A rack router sheds the heat of its two main chips, 18 W, behind its rear wall. This part takes it from two heat pipes and gives it to room air of 35 °C. It should stay near 70 °C with no fan of its own.

In mm, x from the part's middle, y out from the wall's outer face, z from the case's underside:

- Pipes of 6 diameter lie with their axes at y 0, z 15.8, straight from x -50 to -4 and from 18 to 64. They are bonded on.
- M2.5 threads in the wall: x ±75.1, z 9 and 34; screw heads 5 wide, driven from behind.
- The chips set the pipes' height, so allow ±0.4 at the screws.
- A lip above has its underside at z 42.5. A 1.5 thick conductive gasket under it, against radio noise, should be squeezed to 1.
- Room: 190 wide, 40 deep.

20,000 a year.

With no fan, the air must rise through the fins, so they stand upright. That makes the part one constant section, extruded in 6063 aluminium, anodised to radiate better and only then sawn to 40 mm. Anodising insulates, and the conductive gasket needs the bare metal of the sawn top. The gasket puts its top at 41.5 mm.

It is 160 mm wide with 23 fins at 7.15 mm pitch, 25 mm tall on a 6 mm base. The channels are about 5 mm wide, and the surface about 0.05 m². Staying at 70 °C takes some 10 W/m²K, a lot for still air, so this needs an early test.

The pipes' axes lie in the wall's face, so one half-round groove, 6.1 mm wide and 3.05 mm deep, holds both and leaves 2.95 mm of base.

Screws go in between the two outermost fins on each side. Spot faces of 6 mm trim those fins slightly to let the heads in, and holes of 3.4 mm give 0.45 mm of shift.

CAD program (FreeCAD, mm):

```python
"""Heat sink. The solid's z starts at its own underside, SINK_Z above the case's."""

import math

import FreeCAD as App
import Part
from FreeCAD import Vector

STANDOFF, PCB_T = 6, 1.6
PCB = STANDOFF + PCB_T  # top of the board
CHIP_H = 2.5
PAD_T = 0.2
PLATE = PCB + CHIP_H + PAD_T  # underside of the spreaders
SPREADER_H = 5.5
TUBE_END = 64
GROOVE = 6.1
TUBE_Z = PLATE + SPREADER_H
SINK_W = 160
SINK_L = 40
SINK_Z = 1.5
SINK_BASE = 6
SINK_DEPTH = 31
FINS, FIN_PITCH, FIN, FIN_TAPER = 23, 7.15, 2.1, 0.45
SINK_SCREWS = [(side * (FINS - 2) / 2 * FIN_PITCH, z) for side in (-1, 1) for z in (9, 34)]  # from outside, between the fins
SINK_HOLE, SINK_SEAT = 3.4, 6  # wide, so that the sink takes its height from the chips


def sink_section():
    """The extrusion: tapered fins, whose corners are rounded later; the two outer ones are stouter."""
    slope = math.tan(math.radians(FIN_TAPER))
    root = FIN / 2 - SINK_BASE * slope
    tip = FIN / 2 - SINK_DEPTH * slope
    points = [(-SINK_W / 2, 0), (-SINK_W / 2, SINK_DEPTH)]
    for i in range(FINS - 1):
        x = (i - (FINS - 1) / 2) * FIN_PITCH
        points += [
            (x + tip, SINK_DEPTH),
            (x + root, SINK_BASE),
            (x + FIN_PITCH - root, SINK_BASE),
            (x + FIN_PITCH - tip, SINK_DEPTH),
        ]
    points += [(SINK_W / 2, SINK_DEPTH), (SINK_W / 2, 0)]
    return Part.Face(Part.makePolygon([Vector(x, y, 0) for x, y in points + points[:1]]))


sink = sink_section().extrude(Vector(0, 0, SINK_L))
upright = [e for e in sink.Edges if abs(e.Vertexes[0].Z - e.Vertexes[-1].Z) > SINK_L / 2]
sink = sink.makeFillet(0.6, upright)

# for the heat pipes
r = GROOVE / 2
left = Vector(-TUBE_END, 0, TUBE_Z - SINK_Z)
right = Vector(TUBE_END, 0, TUBE_Z - SINK_Z)
groove = Part.makeCylinder(r, 2 * TUBE_END, left, Vector(1, 0, 0)).multiFuse([
    Part.makeSphere(r, left, Vector(-1, 0, 0), 0, 90, 360),
    Part.makeSphere(r, right, Vector(1, 0, 0), 0, 90, 360),
])
sink = sink.cut(groove)

for x, z in SINK_SCREWS:
    hole = Part.makeCylinder(SINK_HOLE / 2, SINK_DEPTH, Vector(x, 0, z - SINK_Z), Vector(0, 1, 0))
    seat = Part.makeCylinder(SINK_SEAT / 2, SINK_DEPTH - SINK_BASE, Vector(x, SINK_BASE, z - SINK_Z), Vector(0, 1, 0))
    sink = sink.cut(hole.fuse(seat))

result = sink.removeSplitter()
Part.show(result)
```
